A tape drive winds tape onto its own reel. This part is the reel's upper flange; the hub and lower flange are one polycarbonate piece. The origin is the reel's axis on the hub's top face.
- Hub top: a ring from radius 20.2 to 22 mm, open inside except for slot walls between bearings 235° and 280°.
- The full tape pack reaches radius 47.0 mm.
- A leader block travels from the rim to the axis through the flange. It needs 8.5 mm of free width along an arc of 46.5 mm radius centred at (-47, 0), on the -y side.
- The reel may stand 2.5 mm out of line at the rim; the block must still find its way in.
- Clearances: the case's rear wall 48.5 mm and the cartridge wall 48.9 mm from the axis; a fixed stud head 2.6 mm above the hub's top.
- Speed up to 2,600 rpm; 30,000 a year.

Polycarbonate lets the flange be welded to its hub, and a flat disc with every feature along one axis moulds without slides.

The radius is 47.5 mm: 0.5 beyond the tape pack, 1.0 short of the case's rear wall and 1.4 short of the cartridge. At 1.5 mm thick it passes 1.1 mm under the stud head.

The slot follows the block's arc and is 8.7 mm wide. From just outside the hub it flares towards the rim, where each side has opened by about 3 mm. That covers the 2.5 mm misalignment, and the block's own push turns the reel into line.

A spigot 1.2 mm deep centres the flange before welding. Its outer radius of 20.1 mm leaves 0.1 mm inside the hub's ring. It covers only 290° of the circle, from -70° to 220°, because the hub's slot walls stand in the rest.

The model, in FreeCAD:

```python
"""Take-up flange."""

import FreeCAD as App
import Part
from FreeCAD import Vector
from math import cos, radians, sin


def polar(radius, angle, centre=(0, 0)):
    return Vector(
        centre[0] + radius * cos(radians(angle)), centre[1] + radius * sin(radians(angle)), 0
    )


ARM = 47
HUB_R = 22
REEL_R = 47.5
FLANGE_T = 1.5
SLOT_R = 46.5
SLOT_W = 8.5


def band(radius, width, start, end, flare=(0, 0), centre=(0, 0)):
    """A sector of a ring about the centre, so much wider at its start and at its end."""
    stations = ((start, flare[0]), ((start + end) / 2, sum(flare) / 2), (end, flare[1]))
    inner, outer = (
        [polar(radius + side * (width + more) / 2, a, centre) for a, more in stations]
        for side in (-1, 1)
    )
    edges = [
        Part.LineSegment(inner[0], outer[0]).toShape(),
        Part.Arc(*outer).toShape(),
        Part.LineSegment(outer[2], inner[2]).toShape(),
        Part.Arc(inner[2], inner[1], inner[0]).toShape(),
    ]
    return Part.Face(Part.Wire(edges))


def block_path(more):
    """The slot by which the leader block reaches the reel's middle, so much wider; the arm's pivot lies toward -x."""
    pivot = (-ARM, 0)
    half = (SLOT_W + more) / 2
    inner, outer = (
        [polar(SLOT_R + side * half, a, pivot) for a in (0, -33, -66)] for side in (-1, 1)
    )
    edges = [
        Part.Arc(*outer).toShape(),
        Part.Arc(outer[2], polar(half, -66 - 90, polar(SLOT_R, -66, pivot)), inner[2]).toShape(),
        Part.Arc(inner[2], inner[1], inner[0]).toShape(),
        Part.Arc(inner[0], polar(half, 90, polar(SLOT_R, 0, pivot)), outer[0]).toShape(),
    ]
    return Part.Face(Part.Wire(edges))


def funnel():
    """In the flanges the slot opens toward the rim, and the block's nose draws the reel into line."""
    return band(SLOT_R, SLOT_W + 0.2, -66, -30, (7, 0), centre=(-ARM, 0))


flange = Part.makeCylinder(REEL_R, FLANGE_T)
flange = flange.cut(block_path(0.2).extrude(Vector(0, 0, FLANGE_T)))
flange = flange.cut(funnel().extrude(Vector(0, 0, FLANGE_T)))

# spigot in the hub
spigot = band(HUB_R - 2.6, 1.4, -70, 220).extrude(Vector(0, 0, -1.2))

result = flange.fuse(spigot).removeSplitter()
Part.show(result)
```
